- Holds the rubber buffer that stops a robot's traverse carriage, 134 kg at 2 m/s, if it overruns.
- Datum: the underside of the 20 mm carriage plate, at the straight edge of a cut-out that opens toward the stop. The cut-out is 72 mm wide with 8.5 mm corner radii.
- The buffer is 54 mm in diameter, with an M12 stud 16 mm long. Its base sits 15 mm ahead of the edge, and its axis 15 mm below the underside, pointing along the travel.
- The plate has two M8 threads 13 mm behind the edge, 34 mm apart.
- The buffer pushes back with up to 30 kN.
- The beam lies 50 mm below the plate.
- 300 a year.

Thirty kilonewtons should not go through two screws in shear. The block therefore has a lip, 15 mm thick and 12 mm high, that bears on the plate's edge: 30,000 / (54 x 12) = 46 MPa. At 54 mm wide it fits the straight part between the cut-out's corner radii.

The buffer's axis lies 21 mm below the lip's middle, so 630 N·m tries to tip the block. Its rear end presses against the plate, and the screws, 22 mm from that end, hold with about 14 kN each.

The body is 50 mm long and reaches 42 mm down, leaving 8 mm above the beam. Deep counterbores leave 12 mm under the heads, so M8 x 30 screws reach 18 mm into the plate. The M12 thread is 19 mm deep for the 16 mm stud.

It is milled from 6061-T6 in three set-ups and anodised.

The part in CadQuery (millimetres):

```python
"""Buffer block."""

import cadquery as cq

BUFFER_D = 54
BUFFER_STUD = 16
X_BUFFER_DROP = 15
BUFFER_BLOCK_L = 50
BUFFER_LIP = 15
PITCH = {3: 0.5, 4: 0.7, 5: 0.8, 6: 1, 8: 1.25, 10: 1.5, 12: 1.75, 16: 1.5, 20: 1.5}
CLEAR = {3: 3.4, 4: 4.5, 5: 5.5, 6: 6.6, 8: 9, 10: 11}
COUNTERBORE = {3: 6.5, 4: 8, 5: 10, 6: 11, 8: 15, 10: 18}

BUFFER_BLOCK_HOLES = [(0, s * 17) for s in (-1, 1)]


def tapped(d, depth):
    """A hole along x, open at the origin, that ends in the drill's point."""
    core = d - PITCH[d]
    end = depth + 3 * PITCH[d]
    return (
        cq.Workplane("XY")
        .polyline([
            (0, 0),
            (0, d / 2),
            (-depth, d / 2),
            (-depth, core / 2),
            (-end, core / 2),
            (-end - 0.18 * core, 0),
        ])
        .close()
        .revolve(360, (0, 0), (1, 0))
    )


def make_buffer_block():
    """It hangs under the carriage plate, and its lip hands the buffer's thrust to the plate's edge.

    The origin lies level with the plate's underside, 15 ahead of that edge, where the buffer's base sits; x points toward the stop, z up.
    """
    low, high = -X_BUFFER_DROP - BUFFER_D / 2, BUFFER_D / 2 - X_BUFFER_DROP
    return (
        cq.Workplane("XZ")
        .polyline([
            (-BUFFER_BLOCK_L, low),
            (0, low),
            (0, high),
            (-BUFFER_LIP, high),
            (-BUFFER_LIP, 0),
            (-BUFFER_BLOCK_L, 0),
        ])
        .close()
        .extrude(BUFFER_D / 2, both=True)
        .faces("<Z")
        .workplane(origin=(-28, 0, low))
        .pushPoints(BUFFER_BLOCK_HOLES)
        .cboreHole(CLEAR[8], COUNTERBORE[8], -low - 12)
        .cut(tapped(12, BUFFER_STUD + 3).translate((0, 0, -X_BUFFER_DROP)))
    )


result = make_buffer_block()
```
